- The place where the thumb pushes a caliper's slider, both ways along the beam.
- Fits the outer face of the slider's lower rail, which is the datum. The rail is hardened steel, 4.57 mm thick.
- Hole in mid-thickness: reamed 2.5 mm, 2.9 mm deep, countersunk to 2.8 mm.
- The grip must stay within the rail's thickness, so that it rubs neither bench nor vernier.
- Push: normally under 10 N, at most 50 N along the rail. It must not work loose.
- Oily thumbs, coolant.
- 50,000 a year.

A half-round dome suits a push from either side. It has a 4.5 mm radius, stands 4.7 mm high and is trimmed flat to 4.4 mm, inside the rail's 4.57. Ten small steps run up the dome for an oily thumb. Each has an upright wall and a level tread, so the piece leaves the heading die.

The peg is 2.51 mm across and 2.6 mm long, which leaves 0.3 mm at the bottom of the hole. It is headed at the hole's size and then knurled, so only the knurl is squeezed in the hard rail. A 0.3 mm chamfer leads it in.

With 50 N at the very top, the peg sees 50 × 4.7 / 1.55 = 152 MPa at most, which cold-headed C10C carries. Black chrome over nickel protects it.

The part in CadQuery (millimetres):

```python
"""Thumb grip."""

from math import cos, radians, sin
import cadquery as cq

GRIP_R = 4.5
GRIP_HIGH = 4.7
GRIP_T, GRIP_RIDGES = 4.4, range(15, 76, 6)  # ridges in degrees round the dome
PEG_D, PEG_L = 2.51, 2.6  # as headed


def on_dome(angles):
    """Points (r, z) of the thumb grip's dome."""
    return [(GRIP_R * cos(radians(angle)), GRIP_HIGH - GRIP_R + GRIP_R * sin(radians(angle))) for angle in angles]


GRIP_CRESTS = on_dome(GRIP_RIDGES)
GRIP_STEPS = [point for (_, z), (r, top) in zip(GRIP_CRESTS, GRIP_CRESTS[1:]) for point in ((r, z), (r, top))]
LOW_MID, HIGH_MID = on_dome([GRIP_RIDGES[0] / 2, (GRIP_RIDGES[-1] + 90) / 2])

grip = (
    cq.Workplane("XZ")
    .moveTo(0, 0)
    .lineTo(GRIP_R, 0)
    .lineTo(GRIP_R, GRIP_HIGH - GRIP_R)
    .threePointArc(LOW_MID, GRIP_CRESTS[0])
    .polyline(GRIP_STEPS, includeCurrent=True)
    .threePointArc(HIGH_MID, (0, GRIP_HIGH))
    .close()
    .revolve(360, (0, 0), (0, 1))
    .intersect(cq.Workplane("XY").box(4 * GRIP_R, GRIP_T, 4 * GRIP_R))
    .union(cq.Workplane("XY").circle(PEG_D / 2).extrude(-PEG_L))
    .faces("<Z")
    .edges()
    .chamfer(0.3)
)

result = grip
```
